Four of these stand between the chassis of a benchtop centrifuge and the floor of its armoured chamber; at 400 machines that makes 1,600 a year.

Take the chassis' upper face as zero. The chamber floor's underside lies at 121 mm. An M8 screw comes up through the chassis and reaches 16 mm. An M10 steel tie bolt comes down through an 11 mm hole in the floor, on the same axis, and reaches 27 mm below its underside. It clamps the whole chamber and is tightened to 10 N m. If a rotor bursts, this bolt also holds the chamber's top down, so its thread here must not be the weak point.

The whole machine weighs 105 kg, so a leg carries at most about 105 × 9.81 / 4 = 260 N besides the bolt's pull. A heat sink's side passes 32 mm from the axis. The air is that of a dry room, slightly warmed.

A plain round bar does this job: 25 mm of 6061-T6, faced to 121 mm on the lathe and tapped at both ends.

The bolt's pull, not the machine's weight, loads it. At 10 N m an M10 bolt pulls with about 10 / (0.2 × 0.010) = 5 kN. The leg's end bears on the floor around an 11 mm hole, over π/4 × (25² − 11²) = 396 mm², so the pressure is 13 MPa. That is gentle for aluminium.

The upper thread is 30 mm deep and takes all 27 mm of the bolt. That is 2.7 diameters, because a thread in aluminium is weaker than the steel one in it. The lower M8 thread is 20 mm deep for a screw that enters 16. Neither screw can reach the bottom before it clamps.

With a radius of 12.5 mm the leg stays 19.5 mm from the heat sink.

The model, in build123d:

```python
"""Leg."""

from collections import namedtuple
from build123d import *

DECK = 20
FLOOR_Z = 141
LEG_D = 25
UP = (0, 0, 1)
DOWN = (0, 0, -1)
ON = (Align.CENTER, Align.CENTER, Align.MIN)
Holes = namedtuple("Holes", "at along d depth tap ream sink", defaults=(0, False, 0))  # tap: the thread's pitch; sink: the countersink's diameter


def facing(at, way):
    return Plane(at, z_dir=way).location


def drill(*groups):
    """Drilled holes; a tapped one is plain at its major diameter, over a pilot three pitches deeper."""
    for h in groups:
        with Locations(*[facing(at, h.along) for at in h.at]):
            Cylinder(h.d / 2, h.depth, align=ON, mode=Mode.SUBTRACT)
            if h.tap:
                Cylinder((h.d - h.tap) / 2, h.depth + 3 * h.tap, align=ON, mode=Mode.SUBTRACT)
            if h.sink:
                Cone(h.sink / 2, 0, h.sink / 2, align=ON, mode=Mode.SUBTRACT)


LEG_L = FLOOR_Z - DECK
LEG_HOLES = [Holes([(0, 0, 0)], UP, 8, 20, 1.25), Holes([(0, 0, LEG_L)], DOWN, 10, 30, 1.5)]

with BuildPart() as p:
    Cylinder(LEG_D / 2, LEG_L, align=ON)
    drill(*LEG_HOLES)

result = p.part
```
